- One sheet of a servo motor's stator iron; the stack is 120 mm long. 1,440,000 sheets a year.
- Datum: the shaft axis.
- Inside: an eight-pole rotor of 73 diameter, with a 0.5 mm running gap. Each pole sends 0.86 mWb into the stack from magnets covering 39°.
- Outside: an aluminium seat of 118.00 over 25 mm at each end of the stack, into which the stack is shrunk with 0.09 interference. Between these lands the bore is 118.2; heat-conducting epoxy, cured there at 120 °C, fills it and keeps the joint tight when the frame reaches 100 °C.
- Winding: 24 coil sides, evenly spaced, each of 78 enamelled wires of 0.85, wound in place through the bore. Paper 0.25 thick lines each slot, and a wedge 1 thick and 6 wide closes it.
- The sheets are welded into a stack before it is shrunk in; the weld must not touch the seat.
- Field frequency up to 167 Hz.

With well over a million sheets a year, this is a progressive-die stamping in 0.5 mm M400-50A, an ordinary grade that suits 167 Hz.

The ring is 118.09 outside and 74 in the bore. Its 24 teeth have parallel sides and are 3.5 wide. The tooth under a magnet carries 15/39 of the pole's flux, which makes 0.8 T. The 8 mm of iron behind the slots carries half the flux at 0.45 T. Both are low, which leaves room for the winding's own field at peak current.

The rest goes to copper. The slots run out to a radius of 51, and the 44 mm² of bare wire fills about half the lined space, which can still be wound. The mouth is 2.5 wide, so single wires pass and the wedge can't fall out.

Six half-round grooves, 2 deep, sink the weld seams below the outside diameter. They lie behind teeth, not behind slots.

CAD program (FreeCAD, mm):

```python
"""Stator lamination."""

import math
import FreeCAD as App
import Part
from FreeCAD import Vector

LAMINATION = 0.5
STATOR_SEAT, STATOR_SHRINK, STATOR_BORE = 118, 0.09, 74
SLOTS, TOOTH, SLOT_MOUTH, SLOT_FROM, SLOT_TO, SLOT_CORNER = 24, 3.5, 2.5, 38.2, 51, 2
SLOT_PITCH = 360 / SLOTS
WELD_GROOVES, WELD_GROOVE = 6, 4

ORIGIN, AXIS = Vector(0, 0, 0), Vector(0, 0, 1)


def lean(depth, draft):
    return depth * math.tan(math.radians(draft))


def slot_side(x):
    """Half the width of a slot at x: the teeth have parallel flanks."""
    return lean(x, SLOT_PITCH / 2) - TOOTH / 2 / math.cos(math.radians(SLOT_PITCH / 2))


def slot_corners(start):
    """A slot along +x, from start to its floor."""
    return [(start, -slot_side(start)), (SLOT_TO, -slot_side(SLOT_TO)), (SLOT_TO, slot_side(SLOT_TO)), (start, slot_side(start))]


def slot_punch_corners():
    """A slot with its mouth, which runs on into the bore."""
    inside, mouth = STATOR_BORE / 2 - 1.5, SLOT_MOUTH / 2
    return [(inside, -mouth), (SLOT_FROM, -mouth), *slot_corners(SLOT_FROM), (SLOT_FROM, mouth), (inside, mouth)]


# The punches stand 1 mm proud of the sheet on both sides
punch_height = LAMINATION + 2
points = [Vector(x, y, -1) for x, y in slot_punch_corners()]
slot = Part.Face(Part.makePolygon(points + points[:1])).extrude(Vector(0, 0, punch_height))
floor_corners = [e for e in slot.Edges if e.CenterOfMass.x > SLOT_TO - 1e-4 and e.BoundBox.ZLength > LAMINATION]
slot = slot.makeFillet(SLOT_CORNER, floor_corners)

groove = Part.makeCylinder(WELD_GROOVE / 2, punch_height, Vector(STATOR_SEAT / 2, 0, -1))

# The seam of the bore is turned into a slot mouth
bore = Part.makeCylinder(STATOR_BORE / 2, punch_height, Vector(0, 0, -1))
bore = bore.rotated(ORIGIN, AXIS, SLOT_PITCH / 2)

lamination = Part.makeCylinder((STATOR_SEAT + STATOR_SHRINK) / 2, LAMINATION)
lamination = lamination.cut(bore)
lamination = lamination.cut([slot.rotated(ORIGIN, AXIS, (k + 0.5) * SLOT_PITCH) for k in range(SLOTS)])
lamination = lamination.cut([groove.rotated(ORIGIN, AXIS, k * 360 / WELD_GROOVES) for k in range(WELD_GROOVES)])

result = lamination.removeSplitter()
Part.show(result)
```
